Each travel winch has an aluminium terminal box on its front, and the box needs a lid that keeps out driving rain. From the centre of the opening:

- The box is 226 mm long and 124 mm high, with fully round ends.
- A 3 mm rubber cord lies in a groove 2.35 mm deep, 15 mm in from the edge.
- Twelve M5 holes, 10 mm deep, lie 8 mm in from the edge: five round each end at 45° steps and one in the middle of each long side.
- The terminal strip inside covers 36 × 60 mm about the centre, and its top is 6 mm below the rim.

The lid also carries two M20 × 1.5 blanking plugs for spare cable entries and an M12 × 1.5 pressure vent. All three have 8 mm of thread. Make 40 a year.

The lid has to press a rubber cord evenly and hold three threaded plugs, so I make it a flat plate, 8 mm thick. The plugs then get their full thread and end flush inside, clear of the terminal strip. A thin folded lid would need nuts there.

It is laser-cut from 6061-T6 to the outline of the box; the same metal as the box avoids a corrosion couple at the joint. Closing it squeezes the cord by 0.65 mm, or 22%. The screws are at most 51 mm apart, and a plate this thick hardly bows between them.

The two M20 threads sit 25 mm either side of the centre. The M12 vent is 76 mm out towards one end. The screw holes are 5.5 mm.

The part in build123d (millimetres):

```python
"""Terminal lid."""

import math
from build123d import *

CLEAR = {3: 3.4, 4: 4.5, 5: 5.5, 6: 6.6, 8: 9, 10: 11, 12: 13.5, 16: 17.5}  # ISO 273 medium
BOX_L = 226
BOX_H = 124
LID_T = 8
LID_PLUGS, LID_VENT = (50, 0), (-76, 0)
LID_SCREW_IN = 8
UNDER = (Align.CENTER, Align.CENTER, Align.MAX)


def polar(radius, degrees):
    return radius * math.cos(math.radians(degrees)), radius * math.sin(math.radians(degrees))


def corners(across, along):
    """A rectangular hole pattern; two holes if one pitch is 0."""
    return sorted({(i * across / 2 + 0, j * along / 2 + 0) for i in (-1, 1) for j in (-1, 1)})


def holes(points, d, plane=Plane.XY, depth=None):
    """Holes square to plane: right through, or to a depth under it."""
    with Locations(plane), Locations(*points):
        if depth:
            Cylinder(d / 2, depth, align=UNDER, mode=Mode.SUBTRACT)
        else:
            Hole(d / 2)


def lid_screws():
    """Five round each end of the terminal box and one in each side."""
    centre, radius = (BOX_L - BOX_H) / 2, BOX_H / 2 - LID_SCREW_IN
    half = [(centre + x, y) for x, y in (polar(radius, angle) for angle in range(-90, 91, 45))] + [(0, radius)]
    return half + [(-x, -y) for x, y in half]


with BuildPart() as lid:
    with BuildSketch():
        SlotOverall(BOX_L, BOX_H)
    extrude(amount=LID_T)
    holes(lid_screws(), CLEAR[5])
    holes(corners(*LID_PLUGS), 20)
    holes([LID_VENT], 12)

result = lid.part
```
